Behind the fixed base of a painting robot, one part carries two crash buffers back to back. A lug on the turning turret runs into one or the other at the ends of its swing.

- Seat: a level pad, 42 mm along the radius and 68 mm across. It has two M16 threads, 27 mm apart across the centreline and 290 mm from the swing axis. The pad's outer edge lies 13.5 mm beyond them.
- Buffers: 60 mm across, each with an M10 stud 10 mm long. Their seats are centred 30 mm above the pad and 39.5 mm either side of the centreline, as far back as the M16 threads. Each faces sideways, turned 19° toward the swing axis, to meet the lug squarely.
- Load: 79 kN along one buffer's axis, in a rare crash.
- Room: the turret's disc sweeps a radius of 255 mm, from 31 mm above the pad upward. The turret's motor chamber reaches farther out and passes over the whole seat, 67 mm above the pad.
- Quantity: 200 a year, paint-booth surroundings.

Two angled buffer seats and a flat foot can all come from one piece of 60 × 60 mm C45 bar. Mitre cuts at 19° form the seats, leaving the block about 58 mm wide toward the robot and 100 mm at the back. Its inner face stands 260 mm from the axis, 5 mm clear of the disc. Its top lies 7 mm under the path of the motor chamber, so no screw head may stand out of it.

Each sloping face has an M10 thread, 13 mm deep, at its centre. The two M16 screws pass down through the block, with heads sunk 17 mm. The counterbores end 8 mm above the buffer threads, so the two do not meet. Lower down it is tighter: the core holes of the buffer threads, 16 mm deep, end 0.8 mm short of the M16 screws' holes, so they must not be drilled deeper.

The blow pushes sideways with 79 × cos 19° = 75 kN and outward with 79 × sin 19° = 26 kN, 30 mm above the pad. To stop the block tipping over the pad's edge, each screw must hold 75 × 30/68 = 33 kN; for the outer edge, 26 × 30/(2 × 13.5) = 29 kN. A tightened M16 gives well over that. If friction held nothing, the two would also share the 75 kN in shear, 37.5 kN each. The outward push acts 39.5 mm from the centreline, beyond both screws, so it would load the nearer one with 26 × (39.5 + 13.5)/27 = 51 kN. Together that is √(37.5² + 51²) = 63 kN, or 63,000/157 = 400 MPa. The pull of 33 kN, or 210 MPa, comes on top and makes it √(400² + 210²/3) = 420 MPa. A class 8.8 screw yields in shear near 370 MPa and breaks near 480, so the screws must be of class 10.9, which yields near 520, and both are renewed after a crash. Tumbling removes the saw burrs before painting.

The part in OpenSCAD (millimetres):

```openscad
// Stop block. The origin lies on the pad, midway between the M16 threads; x points away from the swing axis and z up.

$fn = 96;
eps = 0.01;

PITCH = 1.5; // M10
CLEAR = 17.5; // M16

// Solid polyurethane buffer, 95 Shore A
BUFFER_LENGTH = 60;
STUD = 10;
STUD_LENGTH = 10;

SWING = 150;
OVERRUN = 1; // degrees from a limit to its buffer
STOP_SINK = [25, 17]; // for the M16 screws of the stops: diameter, depth

// the dog is the turret's lug
DOG_R = 261;
DOG_HALF = 43;
DOG_THICK = 45;
DOG_TAPER = 10;

STOP_BAR = 60;
STOP_BOLTS = [[0, -13.5], [0, 13.5]];
STOP_TURN = 180 - SWING - OVERRUN;
STOP_TAPER = STOP_TURN - DOG_TAPER;
// from the middle of the block to the foot of a buffer's axis
STOP_HALF = DOG_R * sin(STOP_TURN) - DOG_HALF * cos(STOP_TURN)
    + DOG_THICK / 2 * sin(STOP_TAPER) - BUFFER_LENGTH * cos(STOP_TAPER);

inner = STOP_HALF - STOP_BAR / 2 * tan(STOP_TAPER);
outer = STOP_HALF + STOP_BAR / 2 * tan(STOP_TAPER);

// The holes start at z = 0 and go down.
module bore(d, depth) {
    translate([0, 0, -depth])
        cylinder(d = d, h = depth + eps);
}

module tap(d, depth, pitch) {
    bore(d, depth);
    bore(d - pitch, depth + 2 * pitch);
}

module bolt_hole() {
    bore(CLEAR, STOP_BAR + eps);
    bore(STOP_SINK[0], STOP_SINK[1]);
}

difference() {
    linear_extrude(STOP_BAR)
        polygon([
            [-STOP_BAR / 2, -inner],
            [STOP_BAR / 2, -outer],
            [STOP_BAR / 2, outer],
            [-STOP_BAR / 2, inner]
        ]);

    for (spot = STOP_BOLTS)
        translate([spot[0], spot[1], STOP_BAR])
            bolt_hole();

    for (side = [0, 1])
        mirror([0, side, 0])
            translate([0, STOP_HALF, STOP_BAR / 2])
                rotate([-90, 0, STOP_TAPER])
                    tap(STUD, STUD_LENGTH + 3, PITCH);
}
```
